- Leads cables up through a robot's hollow, turning column and keeps gear grease away from them.
- Heights are measured up from the underside of the base's ceiling.
- Ceiling: 66 mm hole; four M5 threads, 10 mm deep, on a 78 mm circle at 45°.
- Fixed reducer carrier: 64 H7 bore from 20 to 67 mm. Seal here with an O-ring of 2 mm cord.
- Reducer input sleeve: 64 mm bore from 67 to 119 mm, turning at about 1,000 rpm. Do not touch it.
- Lip seal for a 60 mm shaft, from 140 to 148 mm. It turns 175° each way, and the tube enters it from below.
- A bush closes the space above 156 mm.
- An acetal liner, 53.08 mm outside, is pressed in from below. Its flange bears under the tube. Its barb, 53.8 mm across, holds 12 mm above that flange, since the press fit is lost below 5 °C.
- Used at 0 to 40 °C; 300 a year.

Two seals and a pressed liner share one axis, so the tube is turned from hollow C45 bar, then drilled and blackened.

A 90 × 6 mm flange takes four M5 screws. Above it a 63.97 mm collar fits the carrier up to 39 mm. Its O-ring groove, at 29 mm, is 1.5 mm deep, which squeezes the 2 mm cord by 25%.

The tube then drops to 59.97 mm. This is the lip seal's track, and it clears the spinning sleeve by 2 mm all round. From 138 to 150 mm it is plunge-ground to Ra 0.2 to 0.8 µm before blackening, since the spiral left by turning could carry grease past the lip. The last 3.5 mm taper by 2 mm a side so that the lip is not cut on entry. The top ends at 154 mm, 2 mm below the bush.

The 53 mm bore leaves a 3.5 mm wall. Near the foot a groove, 54 mm across and 4 mm wide, catches the liner's barb with 0.2 mm of play.

The part in CadQuery (millimetres):

```python
"""J1 cable tube."""

import cadquery as cq

CLEARANCE = 5.5  # ISO 273, medium, for M5
LEAD_IN = 0.5  # chamfer on bores, spigots and shaft ends
LIP_LEAD = (2, 3.5)
SLIP = 0.03  # a spigot is this much under its H7 bore
J1_GEAR_HOLLOW = 64
O_RING_GROOVE = (1.5, 2.8)  # squeezed 25%
BASE_CEILING = 191

# J1 cable tube; its collar seals in the reducer's carrier
TUBE_D = 60
TUBE_BORE = 53
TUBE_FLANGE = (90, 6)
TUBE_TOP = 345
TUBE_COLLAR = 230
TUBE_RING = 220
TUBE_HOLES = (78, 4, 45)  # pitch circle, count, first angle

# snaps into the tube, and holds the liner when the cold loosens its fit
BARB_HIGH = 0.4
BARB_START = 12
BARB_GROOVE = 4
BARB_PLAY = 0.2
BARB_D = TUBE_BORE + 2 * BARB_HIGH

(flange, thick), pilot = TUBE_FLANGE, J1_GEAR_HOLLOW - SLIP
ring, collar, long = (z - BASE_CEILING for z in (TUBE_RING, TUBE_COLLAR, TUBE_TOP))

# The turned profile runs up the outside and down the bore; square outside corners get a lead-in.
bore_r, flange_r, pilot_r, tube_r = TUBE_BORE / 2, flange / 2, pilot / 2, (TUBE_D - SLIP) / 2
lip_wide, lip_long = LIP_LEAD
tube = (
    cq.Workplane("XZ")
    .polyline([
        (bore_r, -thick + LEAD_IN),
        (bore_r + LEAD_IN, -thick),
        (flange_r - LEAD_IN, -thick),
        (flange_r, -thick + LEAD_IN),
        (flange_r, -LEAD_IN),
        (flange_r - LEAD_IN, 0),
        (pilot_r, 0),
        (pilot_r, collar - LEAD_IN),
        (pilot_r - LEAD_IN, collar),
        (tube_r, collar),
        (tube_r, long - lip_long),
        (tube_r - lip_wide, long),  # tapered for a lip seal
        (bore_r + LEAD_IN, long),
        (bore_r, long - LEAD_IN),
    ])
    .close()
    .revolve(360, (0, 0), (0, 1))
)

# O-ring groove in the collar
deep, wide = O_RING_GROOVE
tube = tube.cut(
    cq.Workplane("XY", origin=(0, 0, ring - wide / 2))
    .circle(J1_GEAR_HOLLOW / 2 + 1)
    .circle(J1_GEAR_HOLLOW / 2 - deep)
    .extrude(wide)
)

# groove in the bore for the liner's barb
tube = tube.cut(
    cq.Workplane("XY", origin=(0, 0, BARB_START - BARB_PLAY - thick))
    .circle((BARB_D + BARB_PLAY) / 2)
    .extrude(BARB_GROOVE)
)

# clearance holes right through the flange
pitch_circle, count, start = TUBE_HOLES
tube = tube.cut(
    cq.Workplane("XY", origin=(0, 0, -thick))
    .polarArray(pitch_circle / 2, start, 360, count)
    .circle(CLEARANCE / 2)
    .extrude(thick + 0.5)
)

result = tube
```
